- Pushes 96 disposable tips off their cones, 8 x 12 at 9 mm pitch.
- Datum: underside of the pump block, against which the plate rests.
- Tips: mouths 5 mm below the datum, bore 5.2 mm, collar 7.2 mm. A tip is free after 3 mm.
- Cones: 5.6 mm across from 5 mm below the datum to 0.5 mm above it, then widening to 5.96 mm.
- The block has a recess above the datum, 107.6 x 71.6 mm and 8.5 mm deep.
- Four pins with M3 x 4 threads, at x ±57, y ±27, drive the plate 6 mm down.
- Load: up to 900 N from the pins, at worst all of it on the middle third of the tips. The peak should be kept low.
- Wiped with ethanol. 200 needed a year.

Breaking all tips loose together would give the highest peak, so the plate meets them in three groups of 32. The outer columns touch the flat underside; the next ones sit in 8 mm seats 0.5 mm deep, the middle ones in seats 1 mm deep. Even the last group moves 4 mm, and 3 mm frees a tip.

The plate is 4 mm thick, the length of the pin threads, and starts 1 mm above the tips. Alone it would fail: 900 N on the middle third gives 21.6 N·m, over 650 MPa between the holes. So a spine 107 mm long and 8 mm high rises into the block's recess. The stress falls to about 55 MPa.

Holes are 5.9 mm in the plate, wide enough for the neck and narrower than the collar, and 6.4 mm in the spine, where the cones are thicker. Plate and spine are milled from one piece of 6061-T6, tumbled and anodised.

CAD program (build123d, mm):

```python
"""Stripper plate. A spine that rises into the pump block stiffens it; seats of three depths break the tips loose in turn, and then all 96 slide. z = 0 is the plate's underside, 4 mm below the underside of the pump block."""

import itertools
from build123d import *

STANDING = (Align.CENTER, Align.CENTER, Align.MIN)


def pair(half, about=0):
    return [about - half, about + half]


def row(pitch, count, about=0):
    return [about + pitch * (k - (count - 1) / 2) for k in range(count)]


def grid(*axes):
    return list(itertools.product(*axes))


WELLS = grid(row(9, 12), row(9, 8))
STRIPPER_W, STRIPPER_D, STRIPPER_T, STRIPPER_R, STRIPPER_HOLE = 136, 66, 4, 2, 5.9
SPINE_L = 107
SPINE_H = 8
SPINE_HOLE = 6.4
SEAT_D = 8
SEAT_STEP = 0.5
PINS = grid(pair(57), pair(27))


def holes(spots, d, depth=None, z=0):
    with Locations(Pos(0, 0, z)), Locations(*spots):
        Hole(d / 2, depth)


with BuildPart() as plate:
    with BuildSketch():
        RectangleRounded(STRIPPER_W, STRIPPER_D, STRIPPER_R)
    extrude(amount=STRIPPER_T)
    Box(SPINE_L, STRIPPER_D, STRIPPER_T + SPINE_H, align=STANDING)
    holes(WELLS, STRIPPER_HOLE)
    holes(WELLS, SPINE_HOLE, SPINE_H, STRIPPER_T + SPINE_H)
    for steps, (inner, outer) in ((1, (18, 36)), (2, (0, 18))):
        with Locations(*(spot for spot in WELLS if inner < abs(spot[0]) < outer)):
            Cylinder(SEAT_D / 2, steps * SEAT_STEP, align=STANDING, mode=Mode.SUBTRACT)
    holes(PINS, 3)

result = plate.part
```
